Required: the lowest deck of a quadcopter, which carries a downward camera and a laser rangefinder. 300 a year.

Coordinates start at the craft's centre, with the nose toward -y and z from the floor.

- The deck hangs on four posts with M3 threads at (±32.5, -32.5) and (±16, -54). They end at z = 12.4.
- Camera: on four M2 posts at 21 x 12.5 mm, centred at (0, -53). Its lens is 13 mm across and ends at z = 11.4.
- Rangefinder: M2 holes at (±9.5, -32.5). Its optics, 5 x 2.5 mm, face down at (0, -32.5).
- A payload is screwed on behind; keep clear of everything aft of y = -22.

In a hard landing the craft sinks 8 mm on its legs, and nothing on this deck may touch the floor. The sensors weigh only a few grams. The room is dry and clean.

Height is the scarce thing. The posts end at z = 12.4 and the craft can sink 8 mm, so deck and screw heads together have 4.4 mm. A 1.6 mm sheet with 2 mm M2 heads under it ends at z = 8.8 and keeps 0.8 mm.

The sensors weigh almost nothing, so thin glass-epoxy (FR4) is strong enough. It is also an insulator next to the sensors' boards. It is drilled and routed from sheet.

The lens gets a 15 mm hole, 1 mm clear all round. It ends only 0.6 mm above the deck's underside, so the rim hardly cuts into the view. The rangefinder looks through an opening of 9 x 7 mm, wider than its optics so that the beam isn't clipped.

The outline follows the four posts: narrow at the nose, widest at x = ±37 and ending at y = -23, ahead of the payload. Two 7 mm holes between the sensors save a little weight.

The part in build123d (millimetres):

```python
"""Camera deck. Here z starts at its underside, which is 10.8 mm above the floor."""

from build123d import *

LIGHT_SHEET = 1.6
HOLE_M2 = 2.2
HOLE_M3 = 3.2
CAGE_SIDE, CAGE_NOSE = (32.5, -32.5), (16, -54)
CAGE_POSTS = [(s * x, y) for x, y in (CAGE_SIDE, CAGE_NOSE) for s in (-1, 1)]
CAMERA_Y = -53
CAMERA_PITCH = (21, 12.5)
LENS_D = 13
RANGER_Y, RANGER_PITCH = -32.5, 19


def four(x, y, centre_y=0):
    return [(i * x, centre_y + j * y) for j in (-1, 1) for i in (-1, 1)]


def rounded(corners):
    """An outline through corners (x, y, radius)."""
    with BuildSketch() as outline:
        Polygon(*[corner[:2] for corner in corners], align=None)
        for x, y, radius in corners:
            if radius:
                fillet(outline.vertices().sort_by_distance((x, y, 0))[0], radius)
    return outline.sketch


def about_y(half):
    return half + [(-x, y, r) for x, y, r in reversed(half) if x]


CAMERA_HOLES = four(CAMERA_PITCH[0] / 2, CAMERA_PITCH[1] / 2, CAMERA_Y)
RANGER_HOLES = [(s * RANGER_PITCH / 2, RANGER_Y) for s in (-1, 1)]

half = [(14, -66, 3), (20.5, -55, 5), (23, -42, 12), (CAGE_SIDE[0] + 4.5, CAGE_SIDE[1] - 3, 4), (CAGE_SIDE[0] + 3.5, CAGE_SIDE[1] + 5.5, 4), (16, -27, 15), (8, -23, 10)]
with BuildPart() as deck:
    with BuildSketch():
        add(rounded(about_y(half)))
        with Locations((0, CAMERA_Y)):
            Circle(LENS_D / 2 + 1, mode=Mode.SUBTRACT)
        with Locations((0, RANGER_Y)):
            RectangleRounded(9, 7, 2, mode=Mode.SUBTRACT)
        with Locations(*[(s * 17, -40) for s in (-1, 1)]):  # lightening holes
            Circle(3.5, mode=Mode.SUBTRACT)
        with Locations(*CAGE_POSTS):
            Circle(HOLE_M3 / 2, mode=Mode.SUBTRACT)
        with Locations(*CAMERA_HOLES, *RANGER_HOLES):
            Circle(HOLE_M2 / 2, mode=Mode.SUBTRACT)
    extrude(amount=LIGHT_SHEET)

result = deck.part
```
